Users change the fingers of a gripper often and expect each to return to the same place. Each M5 finger screw passes through a locating piece that sits half in the jaw, in a seat of 8 H7, 2.5 mm deep, and half in the finger, in a seat of 8 H7, 2.6 mm deep; two of them share a side load of 480 N. They must go in and out by hand, and 7,200 are needed a year.

Repeated changes wear the outside, and the fit decides where the finger sits. I turn the sleeve from 100Cr6, harden it and grind its outside to 8 h6, which slides into an H7 seat by hand.

It is 5 mm long, so it stands on the floor of the jaw's seat, projects 2.5 mm and stays 0.1 mm short of the finger's seat floor. The finger can then lie flat on the jaw and trap the sleeve without any other fixing.

The 5.3 mm bore clears the M5 screw, so the screw clamps and the sleeve locates. The wall is still 1.35 mm thick. Each sleeve takes 240 N over roughly 8 × 2.2 mm, about 14 MPa, which is light. Chamfers of 0.3 mm at both outer ends help it into the seats.

The part in build123d (millimetres):

```python
"""Centring sleeve."""

from build123d import *

EDGE = 0.3  # broken edges and lead-ins
SLEEVE_D = 8
SLEEVE_BORE = 5.3
SLEEVE_L = 5
SLEEVE_PLAY = 0.005
LOW = (Align.CENTER, Align.CENTER, Align.MIN)

with BuildPart() as sleeve:
    Cylinder((SLEEVE_D - SLEEVE_PLAY) / 2, SLEEVE_L, align=LOW)
    chamfer(sleeve.edges().filter_by(GeomType.CIRCLE), EDGE)
    Cylinder(SLEEVE_BORE / 2, SLEEVE_L, align=LOW, mode=Mode.SUBTRACT)

result = sleeve.part
```
